- Carries one reduction step in a toy's gear train. Three identical ones run in series, so 300,000 are needed a year.
- Runs freely on a fixed 1.5 mm steel pin. Datum: the end of the gear that faces the driven wheel, z = 0.
- Driven by a 10-tooth pinion (module 0.5, 20°, profile shift +0.25) at 11.8 mm centres, which covers z = 5.5 to 11.4.
- Drives a 37-tooth wheel (shift −0.25), also at 11.8 mm centres. The widest such wheel covers z = 0 to 4.6.
- Plastic posts 3.5 mm across hold the pin and face the gear at z = −0.2 and z = 8.6.
- Worst tooth load at the driven wheel is 19 N, when the toy is jammed. As the toy walks, the fastest of the three turns at about 2,050 rpm.
- Greased once, never serviced.

The mates and centres settle the teeth: 37 to take the drive and 10 to pass it on, a step of 3.7. Acetal runs on steel with little wear, and moulding forms both sets of teeth in one piece.

The small gear is 6 mm long, so it covers the 4.6 mm wheel fully. A shift of +0.25 thickens its roots. At 19 N and a form factor of 0.25 the root sees 19 / (4.6 × 0.5 × 0.25) = 33 MPa, about half of acetal's yield. The large gear is 2 mm thick, because it carries 3.7 times less force.

The bore is 1.6 mm, which leaves 1.2 mm up to the small gear's root circle. Total length is 8.4 mm, for 0.2 mm of play at each post. The hub beside the wheel is 7.6 mm across, wider than the post, so the gate mark sits outside the rubbing ring.

The model, in FreeCAD:

```python
"""Compound gear."""

import math
import FreeCAD as App
import Part
from FreeCAD import Vector

DRAFT = 1.0
LEAD_IN = 0.3
STEEL_PLAY = 0.1  # round the steel pin, on the diameter
MODULE, PINION_Z, WHEEL_Z, SHIFT, PRESSURE_ANGLE = 0.5, 10, 37, 0.25, 20
BACKLASH, TIP_RELIEF = 0.03, 0.04  # off each tooth, and off the tips of the pinions
PINION_L = 6
WHEEL_T = 2
GEAR_HUB_L = 0.4
WHEEL_HUB_D = 7.6  # wider than the post that it runs against, so that its gate stands free
AXLE_D = 1.5


def lean(high, angle=DRAFT):
    return high * math.tan(math.radians(angle))


def polar(radius, angle, height=0):
    return Vector(radius * math.cos(math.radians(angle)), radius * math.sin(math.radians(angle)), height)


GEAR_L = PINION_L + WHEEL_T + GEAR_HUB_L


def drum(d, top, base=0.0):
    """A round pad, d across at its base."""
    high = top - base
    return Part.makeCone(d / 2, d / 2 - lean(high), high, Vector(0, 0, base))


def bore(d, start, end, lead_in=LEAD_IN / 2):
    """A parallel hole for a steel pin or shaft, chamfered where that enters."""
    profile = [(0, start), (d / 2 + lead_in, start), (d / 2, start + LEAD_IN), (d / 2, end), (0, end), (0, start)]
    face = Part.Face(Part.makePolygon([Vector(r, 0, z) for r, z in profile]))
    return face.revolve(Vector(0, 0, 0), Vector(0, 0, 1), 360)


def gear_sketch(teeth, shift, height):
    """Involute teeth, with one of them on the x axis."""
    pitch = MODULE * teeth / 2
    base = pitch * math.cos(math.radians(PRESSURE_ANGLE))
    tip = pitch + MODULE * (1 + shift) - TIP_RELIEF * (shift > 0)
    root = pitch - MODULE * (1.25 - shift)
    thick = MODULE * (math.pi / 2 + 2 * shift * math.tan(math.radians(PRESSURE_ANGLE))) - BACKLASH

    def involute(r):
        return math.sqrt(max(r * r / base**2 - 1, 0)) - math.acos(min(base / r, 1))

    def half(r):
        return math.degrees(thick / 2 / pitch + involute(pitch) - involute(r))

    low, step = max(base, root), 360 / teeth
    flank = [low, (low + tip) / 2, tip]
    edges = []
    for mid in (k * step for k in range(teeth)):
        rise = [polar(r, mid - half(r), height) for r in flank]
        fall = [polar(r, mid + half(r), height) for r in reversed(flank)]
        foot = polar(root, mid + half(low), height)
        if low > root:
            edges.append(Part.makeLine(polar(root, mid - half(low), height), rise[0]))
        edges.append(Part.Arc(*rise).toShape())
        edges.append(Part.makeLine(rise[-1], fall[0]))
        edges.append(Part.Arc(*fall).toShape())
        if low > root:
            edges.append(Part.makeLine(fall[-1], foot))
        edges.append(Part.makeLine(foot, polar(root, mid + step - half(low), height)))
    return Part.Face(Part.Wire(edges))


pinion = gear_sketch(PINION_Z, SHIFT, 0).extrude(Vector(0, 0, PINION_L))
wheel = gear_sketch(WHEEL_Z, -SHIFT, PINION_L).extrude(Vector(0, 0, WHEEL_T))
hub = drum(WHEEL_HUB_D, GEAR_L, base=GEAR_L - GEAR_HUB_L)
gear = pinion.fuse(wheel).fuse(hub).removeSplitter()
gear = gear.cut(bore(AXLE_D + STEEL_PLAY, 0, GEAR_L))

result = gear
Part.show(result)
```
